On a drill rig, a cylinder tilts the boom's head. Two parallel lugs on the back of the head hold the cylinder's eye. Design the lug; 40 are needed a year. Datum: the head's pivot axis, y forward, z up, in mm.

- It stands on the rear face of a thick steel plate at y 140, whose top is at z 712.
- It takes a 70 mm pin at y −200, z 745. The eye between the lugs is 90 wide.
- Load: up to 710 kN for the pair. Its line turns from 9° above the rearward horizontal to 73° below it.
- The pin's keeper has two M12 bolts, 64 apart, in a row that passes 47 from the pin's centre, on the side toward the plate and below.
- It must clear a boss of 160 diameter round the datum.

Each lug takes 355 kN, and its line can pass 490 mm from the middle of the foot. That is 174 kNm. So the foot is long: 622 mm, from z 80 to 702. With 30 mm S355 the root then sees 174/1.93 = 90 MPa in bending. The narrower part toward the pin sees more: 250 mm from the pin the lug is 338 wide, and a load square to its length gives 355 × 0.25 = 88.8 kNm there, or 88.8/0.571 = 155 MPa. Plate of this thickness yields at 345 MPa, so it holds. The pin presses on 70 × 30 mm with 169 MPa.

The outline is a triangle with an 80 radius about the pin. Its lower edge passes 64 clear of the boss. The lower toe ends in a blunt edge 20 wide, so that the weld can run round it instead of dying out at a sharp tip, where a crack would start. The top stays 10 below the plate's edge for the same weld.

It is cut from plate. The pin hole is bored through both lugs after welding, and the two M12 threads are turned 60° toward the solid part of the lug.

The model, in CadQuery:

```python
"""Tilt lug, drawn flat: x is forward (the brief's y), y is up (its z), and the origin lies on the head's pivot axis."""

from math import acos, atan2, cos, hypot, sin
import cadquery as cq

TILT_PIN = 70
KEEPER_HOLES = 64
KEEPER_OFFSET = 12
TOE_H = 20  # the blunt end of a tapered plate, which the weld runs round
EAR_T = 30
HEAD_PLATE_Y = 140
HEAD_TOP = 712
TILT_EYE = (-200, 745)
TILT_EYE_R = 80
TILT_LUG_TOE = 80
SIDES = (-1, 1)


def tangent_point(corner, side):
    """Where the line from a corner touches the eye's rim; side is 1 anticlockwise of the corner, -1 clockwise."""
    dx, dy = corner[0] - TILT_EYE[0], corner[1] - TILT_EYE[1]
    angle = atan2(dy, dx) + side * acos(TILT_EYE_R / hypot(dx, dy))
    return TILT_EYE[0] + TILT_EYE_R * cos(angle), TILT_EYE[1] + TILT_EYE_R * sin(angle)


toe = (HEAD_PLATE_Y - TOE_H, TILT_LUG_TOE)
top = (HEAD_PLATE_Y, HEAD_TOP - 10)

lug = (
    cq.Workplane("XY")
    .moveTo(*toe)
    .lineTo(HEAD_PLATE_Y, TILT_LUG_TOE)
    .lineTo(*top)
    .lineTo(*tangent_point(top, 1))
    .threePointArc((TILT_EYE[0] - TILT_EYE_R, TILT_EYE[1]), tangent_point(toe, -1))
    .close()
    .extrude(EAR_T)
)

pin_seat = (
    cq.Workplane("XY", origin=(*TILT_EYE, 0))
    .transformed(rotate=(0, 0, 60))
    .circle(TILT_PIN / 2)
    .pushPoints([(s * KEEPER_HOLES / 2, -TILT_PIN / 2 - KEEPER_OFFSET) for s in SIDES])
    .circle(12 / 2)
    .extrude(EAR_T)
)

result = lug.cut(pin_seat)
```
